Each motor of a small robot connects to the main board through a two-way plug, a JST PHR-2, that enters parallel to the board. The plug's nose is 4.6 mm wide and 3.4 mm high, goes in 4.8 mm, and has a key 1 mm wide that rises 0.5 mm from the middle of its top. In the 1.6 mm board are two 0.8 mm holes at 2 mm pitch. Another board is 12 mm above. The plug must stay in under vibration and never go in upside down; 4,000 sockets a year.

Polyamide 6 suits this housing: it insulates, it is tough in thin walls, and it springs a little around the plug. The cavity is 4.56 x 3.36 mm, 0.04 mm tighter than the plug each way, but small mouldings scatter by about as much, so this fit can't be counted on to hold the plug against vibration.

A keyway 1.2 mm wide is open through the top. The plug's key passes there, and upside down it meets the solid floor.

Outside, the housing is 5.9 mm wide and 4.8 mm high, which leaves walls of about 0.7 mm. Behind the 4.8 mm deep cavity, a solid block 2.8 mm long holds the two pins, of which the model shows only the tails. These 0.5 mm square tails stand at 2 mm pitch and pass the board by 1.4 mm for soldering. The flat underside rests on the board, and the soldered tails take the push of plugging in.

The socket is bought, not moulded for this robot: it is the stock JST PH socket S2B-PH-K. A plain housing with tails alone couldn't feed the motor: no pin would reach into the 4.8 mm deep cavity, and nothing in there would catch the plug. The stock socket has the model's outside, 7.6 x 5.9 x 4.8 mm, and the same 2 mm pitch, and its metal pins and detents are made to connect and hold this plug. The model leaves those out, as it only shows the room that the socket takes on the board.

The model, in OpenSCAD:

```openscad
// Motor socket, bought: JST S2B-PH-K, two ways, side entry. Its pins stand at x = 0 and its mouth opens to +x.
// The contacts and detents in its cavity aren't drawn.

$fn = 96;
eps = 0.01;

BOARD = 1.6;  // thickness of the main board, FR4
SOCKET_BODY = [7.6, 5.9, 4.8];
SOCKET_BACK = 1.35;  // behind the pins
SOCKET_PITCH = 2;
PLUG_BODY = [6.8, 4.6, 3.4];
PLUG_IN = 4.8;

long = SOCKET_BODY[0];
wide = SOCKET_BODY[1];
high = SOCKET_BODY[2];

module body() {
    difference() {
        translate([-SOCKET_BACK, -wide / 2, 0])
            cube(SOCKET_BODY);
        translate([long - SOCKET_BACK - PLUG_IN, 0, high / 2]) {
            cavity = [PLUG_IN + eps, PLUG_BODY[1] - 0.04, PLUG_BODY[2] - 0.04];
            translate([0, -cavity[1] / 2, -cavity[2] / 2])
                cube(cavity);
            translate([0, -1.2 / 2, 0])
                cube([PLUG_IN + eps, 1.2, high]);  // keyway
        }
    }
}

module pins() {
    length = BOARD + 1.4;
    for (y = [-SOCKET_PITCH / 2, SOCKET_PITCH / 2])
        translate([-0.5 / 2, y - 0.5 / 2, -length])
            cube([0.5, 0.5, length + eps]);
}

union() {
    body();
    pins();
}
```
